- A robot's gripper has two of these, opposed, 42.7 mm between pivots. Each swings 38 degrees outward from closed, with 2 degrees to spare.
- Together they must open to at least 130 mm at the tips and press with 60 N. They hold both round and flat objects.
- Datum: pivot at x = y = 0, x toward the tip when closed, y outward.
- Pivot: fixed 6 mm pin in a slot 18.4 mm wide, with a 0.15 mm shim each side.
- Drive: a bronze worm wheel sector 10 mm wide, held by two 3 mm pins on a 15 mm circle about the pivot. The pins are opposite each other, on a line 68.6 degrees from x toward y; this sets the sector's teeth to the worm. Torque per finger is 8 N m rated, 12 N m peak.
- Seal: rubber lips rub on a round root of 11 mm radius. Their fixed covers lie between x = 12.5 and 24, and the covers' screw heads stand out to y = 1.6.
- Gripping face: a glued rubber pad, 3 mm thick and 15 mm wide.
- Used in rain and grit; 400 a year.

Length comes first. With a 38 degree swing, tips 98 mm from the pivot would just open to 130 mm. At 8 N m they may be no farther than 133 mm to press with 60 N. I take 116 mm, which gives 152 mm and 69 N.

The finger is milled from 7075-T6: both sides first, then the fork. Its root is 18 mm wide, which leaves 0.1 mm of play between the shims. A 10.1 mm slot takes the worm wheel. The root's 11 mm round is the surface that the lips rub on.

From there the underside runs at y = 2.5, so the closed finger passes the screw heads of the lip covers by 0.9 mm. Beyond them the blade narrows to the pad's 15 mm. The jaw bends into a V for round objects and ends in a 10 mm flat that meets its partner. The weakest section is beside the fork, where two cheeks, together 7.9 mm wide and about 10 mm high, carry the peak of 103 N at 105 mm: about 80 MPa.

The part in CadQuery (millimetres):

```python
"""Finger. x runs from the pivot to the tip, and the jaw looks toward -y."""

import math
import cadquery as cq

BOTH = (-1, 1)
PRESS = 0.02
WHEEL_SHIFT = 0.5  # in modules: it thickens the bronze teeth's roots
GRIP_WORM, FINGER_TEETH, FINGER_WHEEL_W = (1.25, 15), 21, 10
PIVOT_Y = (GRIP_WORM[1] + GRIP_WORM[0] * (FINGER_TEETH + 2 * WHEEL_SHIFT)) / 2 + 0.1
SECTOR_ANGLE = -6.5 * 360 / FINGER_TEETH
DRUM_R = 11
FINGER_L = 116
FINGER_ROOT = 18
FINGER_T = 15
FINGER_PIN_PCD = 15
PAD_T = 3
FINGER_DEPTH = 7
HOOK_ANGLE = 30
HOOK_L = 30
PINCH_L = 10
JAW_APEX = (FINGER_L - PINCH_L - HOOK_L, HOOK_L * math.tan(math.radians(HOOK_ANGLE)) - PIVOT_Y)
JAW = [(42, -9), JAW_APEX, (FINGER_L - PINCH_L, -PIVOT_Y), (FINGER_L, -PIVOT_Y)]  # the pad's face: a V for round loads, and a flat to pinch with


def polar(radius, angle, centre=(0, 0)):
    return centre[0] + radius * math.cos(math.radians(angle)), centre[1] + radius * math.sin(math.radians(angle))


def upright(x, y):
    """Selects the upright edge at (x, y)."""
    return cq.selectors.NearestToPointSelector((x, y, 0))


def prism(height, *corners):
    """A closed outline, extruded about z = 0; a corner is (x, y) or (x, y, radius)."""
    body = (
        cq.Workplane("XY", origin=(0, 0, -height / 2))
        .polyline([corner[:2] for corner in corners])
        .close()
        .extrude(height)
    )
    for corner in corners:
        if len(corner) > 2:
            body = body.edges("|Z").edges(upright(*corner[:2])).fillet(corner[2])
    return body


def behind_jaw(depth):
    return [(x, y + depth) for x, y in JAW]


def pad_back():
    root, apex, hook, tip = behind_jaw(PAD_T)
    return [root, (*apex, 9), hook, tip]


_, knuckle, hook, tip = behind_jaw(PAD_T + FINGER_DEPTH)

# cranked round the wiper
finger = prism(
    FINGER_ROOT,
    (0, 2.5), (26, 2.5, 6), *pad_back(), (*tip, 3), (*hook, 8), (*knuckle, 20), (44, 7.5, 20), (20, 13.5, 20), polar(DRUM_R, 96),
)
drum = (
    cq.Workplane("XY", origin=(0, 0, -FINGER_ROOT / 2))
    .transformed(rotate=(0, 0, 45))
    .circle(DRUM_R)
    .extrude(FINGER_ROOT)
)
finger = finger.union(drum).edges("|Z").edges(upright(DRUM_R, 2.5)).fillet(3.2)

for s in BOTH:
    finger = finger.cut(
        cq.Workplane("XY")
        .box(FINGER_L, 60, 10, centered=(False, True, True))
        .translate((30, 0, s * (FINGER_T / 2 + 5)))
    )

# the fork for its wheel
finger = finger.cut(cq.Workplane("XY").box(31, 40, FINGER_WHEEL_W + 0.1).edges("|Y").fillet(4.2))

finger = (
    finger.copyWorkplane(cq.Workplane("XY", origin=(0, 0, FINGER_ROOT / 2)))
    .pushPoints([(0, 0)])
    .hole(2 * 3.02)
    .pushPoints([polar(FINGER_PIN_PCD / 2, SECTOR_ANGLE + turn) for turn in (0, 180)])
    .hole(3 - PRESS)
)

result = finger
```
